The control cabinet of a kitchen machine breathes through a 112 mm hole in its door, behind which sits a 120 mm fan. We need a cover for the outside of that hole, 300 a year. It shields a filter mat, 120 mm wide, 115 mm high and 11 mm thick, which hangs over the hole on the heads of the fan's screws and is cleaned monthly. The door has four M3 threads round the hole's centre, 142 mm apart across and 160 mm up and down. People brush past the door, and the air carries fat.

Little load and plenty of air suggest thin sheet: 1 mm stainless 304, laser cut and folded into a shallow channel with a brim at each side. It stands 12 mm off the door, so the 11 mm mat just fits beneath, and it is 124 mm wide inside.

Thirty-two slots of 16 × 5 mm over the mat give 24 cm². The channel is also open at top and bottom, which adds 27 cm² and saves two folds and four corners to weld. The price is that water from above can get in, so the door may be wiped but not hosed.

The open ends also ask for a larger mat. At 120 × 115 mm it leaves 2 mm open on each side, and its top and bottom edges lie only 1.5 mm beyond the hole, so air that comes in there can pass through 1.5 mm of felt instead of 11 mm. The mat's designer is therefore asked for one 124 mm wide and 140 mm high, with the same thickness and the same holes for the screw heads: it touches the channel's sides and reaches 14 mm beyond the hole at top and bottom. The hood has room for it, and filters properly only with it.

The brims carry the four screw holes. With a height of 184 mm, the hood ends 12 mm beyond them. Its cut edges are broken by 0.3 mm and brushed, because sleeves and hands touch them.

CAD program (FreeCAD, mm):

```python
"""Vent hood."""

import math
import FreeCAD as App
import Part
from FreeCAD import Vector

THIN = 1
BEND_RADIUS = {1: 1, 1.5: 1.5, 2: 2, 2.5: 2.5, 3: 4, 4: 5, 5: 6.5}
CLEAR = {3: 3.4, 4: 4.5, 5: 5.5, 6: 6.6, 8: 8.4}
VENT_DEEP = 12


def pair(middle, pitch):
    return (middle - pitch / 2, middle + pitch / 2)


def row(middle, pitch, count):
    return [middle + pitch * (k - (count - 1) / 2) for k in range(count)]


def square(place, pitch, height=0, across=None):
    """Four places round the axis of another."""
    return [place + Vector(x, y, height) for x in pair(0, pitch) for y in pair(0, across or pitch)]


def path(points):
    """A closed wire through points (point, radius), with an arc in each corner that has a radius."""
    marks = []
    for k, (p, r) in enumerate(points):
        if r:
            a = (points[k - 1][0] - p).normalize()
            b = (points[(k + 1) % len(points)][0] - p).normalize()
            half = a.getAngle(b) / 2
            reach = r / math.tan(half)
            middle = p + (a + b).normalize() * (r / math.sin(half) - r)
            marks.append((p + a * reach, middle, p + b * reach))
        else:
            marks.append((p, None, p))
    edges = []
    for m, n in zip(marks, marks[1:] + marks[:1]):
        if m[1] is not None:
            edges.append(Part.Arc(*m).toShape())
        if (m[2] - n[0]).Length > 1e-6:
            edges.append(Part.LineSegment(m[2], n[0]).toShape())
    return Part.Wire(edges)


def shifted(at, by):
    """The same line, moved to its left."""
    left = [Vector(0, -1, 0).cross((b - a).normalize()) for a, b in zip(at, at[1:])]
    return [p + (m + n) * (by / (1 + m.dot(n))) for p, m, n in zip(at, left[:1] + left, left + left[-1:])]


def folded(span, points, t):
    """Sheet folded along the points (x, z), its thickness to their left."""
    r = BEND_RADIUS[t]
    at = [Vector(x, 0, z) for x, z in points]
    lefts = [(b - a).cross(c - b).y < 0 for a, b, c in zip(at, at[1:], at[2:])]
    one = [0] + [r + t * left for left in lefts] + [0]
    other = [0] + [r + t * (not left) for left in lefts] + [0]
    outline = list(zip(at, one)) + list(zip(shifted(at, t), other))[::-1]
    face = Part.Face(path(outline))
    face.translate(Vector(0, span[0], 0))
    return face.extrude(Vector(0, span[1] - span[0], 0))


def holes(places, d, depth=12):
    return [Part.makeCylinder(d / 2, depth, p - Vector(0, 0, depth)) for p in places]


def slots(places, long, wide, depth=6):
    r = wide / 2
    x = long / 2 - r
    wire = Part.Wire([
        Part.LineSegment(Vector(-x, -r, 0), Vector(x, -r, 0)).toShape(),
        Part.Arc(Vector(x, -r, 0), Vector(x + r, 0, 0), Vector(x, r, 0)).toShape(),
        Part.LineSegment(Vector(x, r, 0), Vector(-x, r, 0)).toShape(),
        Part.Arc(Vector(-x, r, 0), Vector(-x - r, 0, 0), Vector(-x, -r, 0)).toShape(),
    ])
    slot = Part.Face(wire).extrude(Vector(0, 0, -depth))
    return [slot.translated(p) for p in places]


half, brim, high = 63, 78, pair(0, 184)
hood = folded(high, [(-brim, 0), (-half + THIN, 0), (-half + THIN, VENT_DEEP - THIN), (half - THIN, VENT_DEEP - THIN), (half - THIN, 0), (brim, 0)], THIN)
hood = hood.cut(slots([Vector(x, y, VENT_DEEP) for x in row(0, 25, 4) for y in row(0, 14, 8)], 16, 5, 2))
hood = hood.cut(holes(square(Vector(0, 0, 0), 142, THIN, 160), CLEAR[3], 2))

result = hood
Part.show(result)
```
